In a robot's wrist joint this part carries the gear's slow output to the next link: 28 N m at the peak, 36 N m when the brake slips. Distances count outward from the face of the gear's output ring. That ring is 50 mm across, with eight M3 screws on a 44 mm circle. A shaft tip 14 mm across turns fast inside and ends at 3.4; grease must not pass it. A wire tube, 11 mm across with a 19 mm collar, has to be held true, its collar seated at 8.0. The joint's own housing surrounds the part with a 70 mm bore that ends at 2.9, and needs a turning seal. The next link's face lies at 4.0; its 66 mm bore is 9 deep, with holes for eleven radial M3 screws 4.2 beyond the face, at 30° steps with one left out. 12,000 are needed yearly.

All the fits are round and share one axis, so this is a lathe part, in 6061-T6, with its holes drilled and its surface anodised.

A 1.3 mm high rim centres it on the gear ring. The web under the eight screws is 6 mm thick. Tightened to 1.3 N m, each M3 screw pulls about 2.2 kN; eight of them hold 8 × 2.2 kN × 0.15 × 22 mm = 58 N m by friction, above the brake's 36.

The spigot for the next link is 8.5 mm long with a 7 mm wall, which gives the radial screws about two diameters of thread. Its 52 mm bore lets the gear's screw heads, which reach out to 49.5 mm, pass inside.

In the middle, a 20 mm pocket holds the shaft tip's lip seal. A 2 mm boss beyond the web lengthens the wire tube's seat to 3.8 mm. Outside, a groove takes an O-ring that runs in the housing's bore; the metal stays 0.2 mm clear.

The part in FreeCAD (millimetres):

```python
"""Small output flange. The face of the gear's output ring lies at z = -45.5, and outward is toward -z."""

import FreeCAD as App
import Part
from FreeCAD import Vector

SLIP = 0.02
LEAD = 0.5  # lead-in chamfer
EDGE = 0.3  # lead-in on thin walls
CLEAR = {2: 2.4, 3: 3.4, 4: 4.5, 5: 5.5, 6: 6.6, 8: 8.5}

seam, mouth = -49.5, -48.4
# size 14 strain wave gear and its crossed roller bearing
gear_r = 35
spline_z, spline_r, teeth_r = -45.5, 25, 18
screw, screws, inner_r = 3, 8, 22
inner_seat = -51.5
# frameless motor, shaft and wire tube
seal_w = 3
tip_r, clip_t = 7, 1
tube_r, tube_boss = 5.5, 2

CLIP_SHOULDER = 1.1
TIP_SEAL_H = 3
TUBE_BOSS_R = 15
cam_z = spline_z + 1
clip_groove = clip_t + 0.1
nose_z = cam_z - clip_groove - CLIP_SHOULDER
tip_seal_z = nose_z - seal_w
CORD = 1.5
SPIGOT_R = 33
SPIGOT_L = 8.5
SPIGOT_WALL = 7
RADIAL_Z = -4.2
SUNK_ANGLES, PLAIN_ANGLES = (0, 120, 240), (30, 60, 90, 150, 210, 270, 300, 330)


def around(count, start=0):
    return [start + 360 * k / count for k in range(count)]


def set_back(before, corner, after):
    """The two points at which a corner's chamfer leaves its sides."""
    tip = Vector(corner[0], 0, corner[1])
    sides = [(Vector(other[0], 0, other[1]) - tip).normalize() for other in (before, after)]
    return [tip + side * corner[2] for side in sides]


def with_neighbours(profile):
    return zip(profile[-1:] + profile[:-1], profile, profile[1:] + profile[:1])


def chamfered(profile):
    """The corners of a closed profile of (radius, z); a third value at a corner is its chamfer."""
    points = []
    for before, corner, after in with_neighbours(profile):
        if corner[2:]:
            points += set_back(before, corner, after)
        else:
            points.append(Vector(corner[0], 0, corner[1]))
    return points


def turn(profile):
    """Revolves a profile of (radius, z) about the z axis."""
    points = chamfered(profile)
    half = Part.Face(Part.makePolygon(points + points[:1]))
    return half.revolve(Vector(0, 0, 0), Vector(0, 0, 1), 360)


def spokes(shape, angles):
    return [shape.rotated(Vector(0, 0, 0), Vector(0, 0, 1), a) for a in angles]


tube_seat = inner_seat - tube_boss
groove = mouth + 2
disc_r, top, pocket = gear_r - 0.2, groove + 2.2, tip_r + TIP_SEAL_H
root = gear_r - CORD + 0.2

profile = [
    (tube_r, tube_seat, EDGE),
    (TUBE_BOSS_R, tube_seat),
    (TUBE_BOSS_R, inner_seat),
    (SPIGOT_R - SPIGOT_WALL, inner_seat),
    (SPIGOT_R - SPIGOT_WALL, seam - SPIGOT_L, LEAD),
    (SPIGOT_R - SLIP, seam - SPIGOT_L, LEAD),
    (SPIGOT_R - SLIP, seam),
    (disc_r, seam, EDGE),
    (disc_r, groove - 1),
    (root, groove - 1),
    (root, groove + 1),
    (disc_r, groove + 1),
    (disc_r, top, EDGE),
    (spline_r, top, EDGE),
    (spline_r, spline_z),
    (teeth_r + 0.5, spline_z),
    (teeth_r - 2, nose_z),
    (pocket, nose_z, EDGE),
    (pocket, tip_seal_z),
    (tube_r, tip_seal_z),
]

through = Part.makeCylinder(CLEAR[screw] / 2, spline_z - inner_seat + 2 * EDGE,
                            Vector(inner_r, 0, inner_seat - EDGE))
spigot_hole = Part.makeCylinder(3 / 2, EDGE + SPIGOT_WALL + 1.2,
                                Vector(SPIGOT_R + EDGE, 0, seam + RADIAL_Z), Vector(-1, 0, 0))
holes = spokes(through, around(screws, 180 / screws)) + spokes(spigot_hole, PLAIN_ANGLES + SUNK_ANGLES)

result = turn(profile).cut(holes)
Part.show(result)
```
